- Forms the bottom of one of two buffer wells and carries two levelling feet.
- Datum: the tank's centre; lengthwise distances run outwards.
- Cemented on top: a riser from 44 to 50 mm, an end wall from 111 to 117 mm, and side walls from 132 to 138 mm either side of the centre line, which run from 40 to 119 mm.
- Feet: M6 x 1 thumb screws, turned from above, at 125.5 mm lengthwise and 117 mm to either side. Their heads are 15 mm across.
- The lid above reaches 145 mm lengthwise and 151 mm sideways; stay inside it.
- The full tank weighs 46 N. On an uneven bench two feet may carry it all.
- Buffer 61 mm deep, up to 60 °C.
- Yearly need: 800.

Two jobs meet here: a tight seam under four walls, and a thread for the feet. One plate of 6 mm acrylic does both, routed, drilled and tapped, then polished.

It runs from 40 to 134 mm lengthwise and is 282 mm wide. That leaves 4 mm inside the riser and 3 mm outside each side wall, so each seam has floor on both sides. Beyond the end wall a 17 mm ledge holds the feet, whose heads clear the wall by 1 mm.

The sheet gives the M6 thread six turns. With 23 N on one foot, 8.5 mm out from the wall, the moment is 196 N mm. If only 20 mm of ledge width carries it, the stress is 196 / (20 x 6² / 6) = 1.6 MPa, low for acrylic.

The outer corners have a 19 mm radius and stay under the lid.

CAD program (CadQuery, mm):

```python
"""Well floor. x = 0 is its inner edge, 40 mm out from the tank's centre."""

import cadquery as cq

SHEET = 6
ARCH_L = 80
FLOOR_L, FLOOR_W, FLOOR_R = 94, 282, 19
FOOT_X = 125.5
FOOT_Y = 117
FOOT_D = 6

result = (
    cq.Workplane("XY")
    .box(FLOOR_L, FLOOR_W, SHEET, centered=(False, True, False))
    .edges("|Z and >X")
    .fillet(FLOOR_R)
    .cut(
        cq.Workplane("XY")
        .pushPoints([(FOOT_X - ARCH_L / 2, y) for y in (-FOOT_Y, FOOT_Y)])
        .circle(FOOT_D / 2)
        .extrude(SHEET)
    )
)
```
